Operators touch this overlay all day: it covers a steel control panel, keeps dirt out of the switches' holes and shows where to press. The panel is 393 × 135; positions are from its middle, x right, y up.

- Screw heads 6.7 across stand 0.7 proud at x 0 and ±178, y ±62. They must come out with the overlay in place.
- The display's frame, 117 × 70 with corners of radius 3, at (−112, 6.5), stands 0.3 above the panel and should end flush.
- Buttons pass through 22.3 holes at (153.5, 30.5) and (148, −30).
- Switches act through 13 mm holes: seven columns from x −21.5 at 20.5 pitch, rows at y −5.5, 15 and 35.5, without the top row's fifth and seventh; and four at y −32.5, x from −22.5 at 40.5 pitch.
- Four lamps shine through 4 mm holes in the panel, 11 above those last four.

We need 400 a year.

PET of 0.3 mm ends flush with the display's frame and is thin enough to flex over a switch. A flat foil would hide the keys from the finger, so I form a raised pillow over each of the 23 switches.

The pillows are 15 mm square, or 17 × 14 for the four lower keys. Both are larger than the 13 mm holes below, so their edges rest on steel. They rise 0.8 mm with sides sloping 30° from upright, and the foil keeps nearly its full thickness round the bend.

The sheet is formed hot over a plate with the key shapes. Window, holes and outline are routed afterwards, so they are cut true to the formed keys. The screws get 7 mm holes, which clear their heads. The lamps show through plain 4 mm holes. The display's window has 0.3 mm of play on each side. The back is glued to the panel.

The model, in FreeCAD:

```python
"""Panel foil. The overlay, with a pillow embossed over each switch."""

import math

import FreeCAD as App
import Part
from FreeCAD import Vector

SIDES = (-1, 1)  # lower and upper row of screws
PANEL_W = 393
PANEL_H = 135
PANEL_R = 1
PANEL_SCREW_AT = [(x, side * 62) for side in SIDES for x in (-178, 0, 178)]
FOIL_T = 0.3
FOIL_HOLE = 7
DISPLAY_AT = (-112, 6.5)
DISPLAY_FRAME = (117, 70)
DISPLAY_R = 3
DISPLAY_GAP = 0.3
KEY_S = 15
KEY_R = 2
KEY_PITCH = 20.5
KEY_FIRST = (-21.5, -5.5)
KEY_RISE = 0.8
KEY_TAPER = 30
KEY_ROWS, KEY_COLUMNS, KEY_BLANKS = range(3), range(7), ((2, 4), (2, 6))
KEY_AT = [(KEY_FIRST[0] + KEY_PITCH * column, KEY_FIRST[1] + KEY_PITCH * row) for row in KEY_ROWS for column in KEY_COLUMNS if (row, column) not in KEY_BLANKS]
RUN_KEY, RUN_KEYS, RUN_KEY_FIRST, RUN_KEY_PITCH, RUN_KEY_Y, LAMP_Y, LAMP_D = (17, 14), 4, -22.5, 40.5, -32.5, -21.5, 4
RUN_KEY_X = [RUN_KEY_FIRST + RUN_KEY_PITCH * k for k in range(RUN_KEYS)]
BUTTON_HOLE = 22.3
STOP_AT = (153.5, 30.5)
POWER_AT = (148, -30)

UP = Vector(0, 0, 1)


def rounded_rectangle(width, height, radius, at=(0, 0), z=0):
    x0, x1 = at[0] - width / 2, at[0] + width / 2
    y0, y1 = at[1] - height / 2, at[1] + height / 2
    r = radius
    return Part.Wire([
        Part.makeLine(Vector(x0 + r, y0, z), Vector(x1 - r, y0, z)),
        Part.makeCircle(r, Vector(x1 - r, y0 + r, z), UP, 270, 360),
        Part.makeLine(Vector(x1, y0 + r, z), Vector(x1, y1 - r, z)),
        Part.makeCircle(r, Vector(x1 - r, y1 - r, z), UP, 0, 90),
        Part.makeLine(Vector(x1 - r, y1, z), Vector(x0 + r, y1, z)),
        Part.makeCircle(r, Vector(x0 + r, y1 - r, z), UP, 90, 180),
        Part.makeLine(Vector(x0, y1 - r, z), Vector(x0, y0 + r, z)),
        Part.makeCircle(r, Vector(x0 + r, y0 + r, z), UP, 180, 270),
    ])


def drill(places, diameter):
    return [Part.makeCylinder(diameter / 2, FOIL_T + 2, Vector(x, y, -1)) for x, y in places]


def pillow(width, height, at, level):
    draw_in = KEY_RISE * math.tan(math.radians(KEY_TAPER))
    foot = rounded_rectangle(width, height, KEY_R, at, level)
    top = rounded_rectangle(width - 2 * draw_in, height - 2 * draw_in, KEY_R - draw_in, at, level + KEY_RISE)
    return Part.makeLoft([foot, top], True, True)


def key_pillows(level):
    """On the foil's back (level 0) or on its face."""
    inset = FOIL_T - level
    keys = [pillow(KEY_S - inset, KEY_S - inset, at, level) for at in KEY_AT]
    keys += [pillow(RUN_KEY[0] - inset, RUN_KEY[1] - inset, (x, RUN_KEY_Y), level) for x in RUN_KEY_X]
    return keys


foil = Part.Face(rounded_rectangle(PANEL_W, PANEL_H, PANEL_R)).extrude(Vector(0, 0, FOIL_T))

display = rounded_rectangle(DISPLAY_FRAME[0] + 2 * DISPLAY_GAP, DISPLAY_FRAME[1] + 2 * DISPLAY_GAP, DISPLAY_R, DISPLAY_AT, -1)
openings = [Part.Face(display).extrude(Vector(0, 0, FOIL_T + 2))]
openings += drill([STOP_AT, POWER_AT], BUTTON_HOLE)
openings += drill([(x, LAMP_Y) for x in RUN_KEY_X], LAMP_D)
openings += drill(PANEL_SCREW_AT, FOIL_HOLE)
foil = foil.cut(openings)

foil = foil.fuse(key_pillows(FOIL_T)).removeSplitter()
foil = foil.cut(key_pillows(0))

result = foil
Part.show(result)
```
